- Upper arm of a light harvesting robot, between shoulder and elbow.
- Datum: x = 0 at the elbow's axis and 365 at the shoulder's, y up, z along both axes.
- Shoulder, at z = -12.5: four M4 screws at 21 × 15 mm and two 4 mm dowels 24 mm apart along x. A bonded block inside takes their squeeze. A dome cover on the opposite side has one 3.5 mm thread-forming screw on the axis.
- Elbow plate, at z = 12.5: two M4 bolts at (48, 6.5) and (84, -6.5), in sleeves 8 mm across.
- The elbow's drive fills a radius of 21.5 mm about x = 0.
- An 8 mm cable runs inside. Its grommets need 19 mm holes: at x = 305 on top, at x = 38 below.
- Bending at the shoulder: 17 N m. Outdoors.

The link must be stiff, light and hollow for the cable, with flat sides for both joints. A stock square tube does all of this: 6063-T6, 25 × 25 mm with a 1 mm wall, sawn, drilled and coated.

It runs from x = 22, just clear of the elbow's drive, to 381.5. The whole tube sees 17,000 / 739 = 23 MPa. The weakest place is the upper cable hole, where most of one wall is gone; even with the full 17 N m there it is about 45 MPa, well within the alloy's strength.

The elbow's bolt holes are 4.5 mm in one wall and 8.1 mm in the other, so a sleeve goes in through the wide one and stands on the far wall. At the shoulder the screws pass both walls. The dowel holes are 4.1 mm, which leaves room for the scatter of the dowels' spacing, and only in the wall that faces the joint.

The part in CadQuery (millimetres):

```python
"""Upper link."""

import cadquery as cq

BAR_WALL = 1
TUBE_R = 1
CLEAR = {3: 3.4, 4: 4.5, 5: 5.5, 6: 6.6, 8: 8.2}  # clearance holes
PILOT = {2.2: 1.7, 2.9: 2.3, 3.5: 2.7, 4.2: 3.3}  # holes for thread-forming screws
BOND = 0.1  # the play of a sleeve that is bonded into its hole
OUTPUT_HOLES = [(x, y) for x in (-10.5, 10.5) for y in (-7.5, 7.5)]
DOWEL = 4
DOWELS = [(-12, 0), (12, 0)]
PAIR_PLAY = 0.1  # in the holes that slip over a pair of dowels: room for the scatter of their spacing
LINK = 25
LINK_L = 365
LINK_ENDS = (22, 381.5)
LINK_BOLTS = ((48, 6.5), (84, -6.5))


def box_tube(w, h, x0, x1, wall):
    """Aluminium box tube along X, w across Y and h across Z."""
    section = (
        cq.Sketch()
        .rect(w, h)
        .vertices()
        .fillet(TUBE_R)
        .reset()
        .rect(w - 2 * wall, h - 2 * wall, mode="s")
    )
    return cq.Workplane("YZ", origin=(x0, 0, 0)).placeSketch(section).extrude(x1 - x0)


SLEEVE_D = {4: 8, 5: 8, 6: 10, 8: 12}  # the sleeve round a bolt through a tube

LINK_EXIT = 38
LINK_ENTRY = LINK_L - 60
GROMMET_D = 19
ROOT_HOLES, ROOT_DOWELS = ([(LINK_L + x, y) for x, y in points] for points in (OUTPUT_HOLES, DOWELS))

link = box_tube(LINK, LINK, *LINK_ENDS, BAR_WALL)

# Bolt holes through the tube. A sleeve goes in through the wall at -Z, which locates it, and stands on the other.
link = (
    link.copyWorkplane(cq.Workplane("XY"))
    .pushPoints(LINK_BOLTS)
    .circle(CLEAR[4] / 2)
    .cutBlind(LINK, both=True)
    .copyWorkplane(cq.Workplane("XY"))
    .pushPoints(LINK_BOLTS)
    .circle((SLEEVE_D[4] + BOND) / 2)
    .cutBlind(-LINK)
)

link = (
    link.copyWorkplane(cq.Workplane("XY"))
    .pushPoints(ROOT_HOLES)
    .circle(CLEAR[4] / 2)
    .cutBlind(LINK, both=True)
    .copyWorkplane(cq.Workplane("XY"))
    .pushPoints(ROOT_DOWELS)
    .circle((DOWEL + PAIR_PLAY) / 2)
    .cutBlind(-LINK)
    .copyWorkplane(cq.Workplane("XY"))
    .pushPoints([(LINK_L, 0)])
    .circle(PILOT[3.5] / 2)
    .cutBlind(LINK)
)

link = (
    link.copyWorkplane(cq.Workplane("XZ"))
    .pushPoints([(LINK_EXIT, 0)])
    .circle(GROMMET_D / 2)
    .cutBlind(LINK)
    .copyWorkplane(cq.Workplane("XZ"))
    .pushPoints([(LINK_ENTRY, 0)])
    .circle(GROMMET_D / 2)
    .cutBlind(-LINK)
)

result = link
```
